Design the support that holds a steering motor above a flat steel plate, with its shaft and pinion hanging down to mesh with a large ring gear. Take the pinion's axis and the plate's top as datum. The gear's centre is 180 mm away, its tip radius 153 mm, and its teeth lie between 37 and 62 mm up. The pinion is 66 mm across and stands from 35 to 65 mm up; its lower end is 45 mm below the motor's mounting face. The motor has a 50 mm pilot, 4 mm long, and four M6 threads on a 70 mm circle. The plate runs on 62 mm beyond the axis, away from the gear, and 135 mm to either side. A spring 74 mm across stands on it, with its axis 158 mm to one side of the pinion's and 20 mm farther from the gear. Tooth force peaks at 1.7 kN, and the centre distance must hold within 0.3 mm.

The mounting face has to be 35 + 45 = 80 mm above the plate, with the pinion free beneath it and open towards the gear. A hat section does this in one piece: 6 mm S235, cut by laser and bent four times, 90 mm wide and 236 mm over its feet. Each foot ends 118 mm out, which is 3 mm short of the spring.

Its walls are 128 mm apart inside, well clear of the pinion. Their edges nearest the gear are 157 mm from its centre, so the teeth pass with almost 4 mm to spare.

Screws in clearance holes could let it shift by 0.5 mm, so they don't set its position. The motor's pilot sits in a 50 mm bore, and each foot has an 8.02 mm hole that slips over a dowel in the plate. The bore and both dowel holes are cut undersize by the laser and finished after bending, in one setting, because the bends can put the feet out by some tenths of a millimetre. Two 9 mm holes in each foot then take M8 screws, which only clamp. The saddle lifts off with its motor and returns to the same mesh.

The model, in build123d:

```python
"""Steering saddle."""

import math
from build123d import *

Z = Vector(0, 0, 1)
SIDES = (-1, 1)
CUT = Mode.SUBTRACT
CLEAR = {3: 3.4, 4: 4.5, 5: 5.5, 6: 6.6, 8: 9, 10: 11, 12: 13.5, 16: 17.5, 22: 22.3}
SLIP = 8.02  # oversize reamer, for what lifts off an 8 mm dowel


def circle(diameter, count, start=0):
    turns = [math.radians(start + 360 * k / count) for k in range(count)]
    return [(diameter / 2 * math.cos(a), diameter / 2 * math.sin(a)) for a in turns]


SADDLE_H, SADDLE_T = 80, 6
SADDLE_FEET = [(x, s * 100) for x in (-20, 35) for s in SIDES]
SADDLE_DOWELS = [(7.5, s * 100) for s in SIDES]
SERVO_PILOT = 50
SERVO_BOLTS = circle(70, 4, 45)


def outline(points, inset=0):
    """A face through (u, v) or (u, v, radius) corners, drawn in by inset."""
    area = sum(a[0] * b[1] - a[1] * b[0] for a, b in zip(points, points[1:] + points[:1]))
    with BuildSketch() as sketch:
        Polygon(*[p[:2] for p in (points if area > 0 else points[::-1])], align=None)
        for u, v, radius in (p for p in points if len(p) > 2):
            fillet(sketch.vertices().sort_by_distance((u, v, 0))[0], radius)
        if inset:
            offset(amount=-inset, kind=Kind.INTERSECTION)
    return sketch.sketch


def strip(points, thickness):
    """The section of a bent sheet whose metal lies to the left of the line through the points."""
    ways = [(Vector(b[:2]) - Vector(a[:2])).normalized() for a, b in zip(points, points[1:])]
    other = []
    for p, before, after in zip(points, ways[:1] + ways, ways + ways[-1:]):
        q = Vector(p[:2]) + Z.cross(before + after) * (thickness / (1 + before.dot(after)))
        other.append((q.X, q.Y, *[r - math.copysign(thickness, before.cross(after).Z) for r in p[2:]]))
    return outline(points + other[::-1])


def holes(diameter, starts, way, depth):
    add([Solid.make_cylinder(diameter / 2, depth, Plane(Vector(p), z_dir=way)) for p in starts], mode=CUT)


with BuildPart() as saddle:
    section = strip([(118, SADDLE_T), (70, SADDLE_T, 8), (70, SADDLE_H, 14), (-70, SADDLE_H, 14), (-70, SADDLE_T, 8), (-118, SADDLE_T)], SADDLE_T)
    extrude(Plane.YZ.offset(-37) * section, 90)
    holes(SERVO_PILOT, [(0, 0, SADDLE_H)], -Z, SADDLE_T)
    holes(SLIP, SADDLE_DOWELS, Z, SADDLE_T)
    holes(CLEAR[8], SADDLE_FEET, Z, SADDLE_T)
    holes(CLEAR[6], [(x, y, SADDLE_H) for x, y in SERVO_BOLTS], -Z, SADDLE_T)

result = saddle.part
```
